Wanted: the large wheel of the first compound gear in a servo, 20,000 a year. It takes the motor's drive and hands it to a small steel pinion on the same axis.

Heights are from the bush face on which the gear runs.

- Driving pinion: 9 teeth, module 0.3, 20°, profile shift +0.5, axis 8.55 mm away, teeth from -0.9 to 1.4.
- The coaxial pinion has 12 teeth of module 0.3, shift +0.4. From 0.05 to 1.05 its teeth are turned down to 3.9 mm diameter; above that they stand full, at 4.38 mm. The wheel must turn with it.
- A fixed 6 mm post stands 10.5 mm from the axis, on the side away from the motor.
- Another gear's skirt turns above, from 1.45.

Torque reaches 0.070 N·m at stall, at up to 3,600 rpm in grease.

The post sets the limit. It leaves a radius of 7.5 mm, and the centre distance calls for 2 × 8.55 / 0.3 - 9 = 48 teeth. With a shift of -0.5 to match the pinion, the tips reach 7.35 mm and clear the post by 0.15 mm.

The wheel is 1 mm thick, which fills the pinion's turned-down length and stays 0.4 mm below the skirt.

It is turned from 16MnCr5 bar, broached, hobbed and hardened, with ground faces. A round press fit 1 mm long would be a poor way to carry the torque, so the hole has the pinion's own tooth form. It is tight by 0.01 mm a side on the tooth tops and 0.003 mm on the flanks. A 0.3 mm countersink on the upper face starts the pinion, whose full teeth then stop against that face.

CAD program (build123d, mm):

```python
"""First wheel. Z = 0 is its lower face, 0.05 mm above the bush face."""

import math
from collections import namedtuple
from build123d import *

MOUTH = 0.3
Gear = namedtuple("Gear", "teeth module shift thinned topped", defaults=[0])
FIRST_WHEEL = Gear(48, 0.3, -0.5, 0.02)
FIRST_PINION = Gear(12, 0.3, 0.4, 0.02, 0.1)
PRESSURE_ANGLE, ROOT_FILLET = 20, 0.25
FIRST_FACE = 1
FIRST_SEAT = 3.9
SEAT_TOP_GRIP, SEAT_FLANK_GRIP, SEAT_ROOT_GAP = 0.01, 0.003, 0.1  # the grips are a side, the gap is on the diameter; a pinion's seat is left soft, and gives to the hard wheel


def level(z):
    return Plane.XY.offset(z)


def tip_d(gear):
    return gear.module * (gear.teeth + 2 + 2 * (gear.shift - gear.topped))


def root_d(gear):
    return gear.module * (gear.teeth - 2.5 + 2 * gear.shift)


def seat_bore(pinion):
    """The drilled hole in a wheel, before the pinion's tooth form is broached in it."""
    return round(root_d(pinion) + SEAT_ROOT_GAP + 0.01, 1)


def polar(r, angle):
    return r * math.cos(angle), r * math.sin(angle)


def half_tooth(gear, r):
    """Half the angle that a tooth spans at radius r; below the base circle the flank is radial."""
    a = math.radians(PRESSURE_ANGLE)
    b = math.acos(min(1, gear.module * gear.teeth / 2 * math.cos(a) / r))
    thickness = math.pi / 2 + 2 * gear.shift * math.tan(a) - gear.thinned / gear.module
    return thickness / gear.teeth + math.tan(a) - a - math.tan(b) + b


def teeth(gear):
    """Involute outline with round roots, and a tooth on +X."""
    root, tip, pitch = root_d(gear) / 2, tip_d(gear) / 2, math.tau / gear.teeth
    foot = root + ROOT_FILLET * gear.module
    radii = [foot + (tip - foot) * k / 5 for k in range(6)]
    edges = []
    for n in range(gear.teeth):
        rise, fall = ([polar(r, n * pitch + side * half_tooth(gear, r)) for r in radii] for side in (-1, 1))
        next_foot = polar(foot, (n + 1) * pitch - half_tooth(gear, foot))
        edges += [Edge.make_spline([Vector(p) for p in rise]),
                  Edge.make_three_point_arc(rise[-1], polar(tip, n * pitch), fall[-1]),
                  Edge.make_spline([Vector(p) for p in fall[::-1]]),
                  Edge.make_three_point_arc(fall[0], polar(root, (n + 0.5) * pitch), next_foot)]
    return Face(Wire(edges))


def seat_outline(pinion, seat):
    """Corners of the toothed hole that takes a pinion's topped teeth, tight on flanks and tops."""
    inner, outer, pitch = seat_bore(pinion) / 2, seat / 2 - SEAT_TOP_GRIP, math.tau / pinion.teeth
    flank = [(r, half_tooth(pinion, r) - SEAT_FLANK_GRIP / r) for r in (inner, (inner + outer) / 2, outer)]
    tooth = [*((r, -a) for r, a in flank), (outer, 0), *flank[::-1], (inner, pitch / 2)]
    return [polar(r, n * pitch + a) for n in range(pinion.teeth) for r, a in tooth]


def toothed_hole(mate, seat, mouth, end):
    """Takes a pinion's seat, and is countersunk where that enters."""
    bore, way = seat_bore(mate) / 2, math.copysign(1, end - mouth)
    with BuildPart() as hole:
        with BuildSketch(level(mouth)):
            Polygon(*seat_outline(mate, seat), align=None)
        extrude(amount=end - mouth)
        with BuildSketch(Plane.XZ):
            Polygon((0, mouth), (bore + MOUTH, mouth), (0, mouth + way * (bore + MOUTH)), align=None)
        revolve(axis=Axis.Z)
    return hole.part


gear = FIRST_WHEEL
face = FIRST_FACE
hole = toothed_hole(FIRST_PINION, FIRST_SEAT, FIRST_FACE, 0)

with BuildPart() as part:
    extrude(teeth(gear), amount=face)
    add(hole, mode=Mode.SUBTRACT)

result = part.part
```
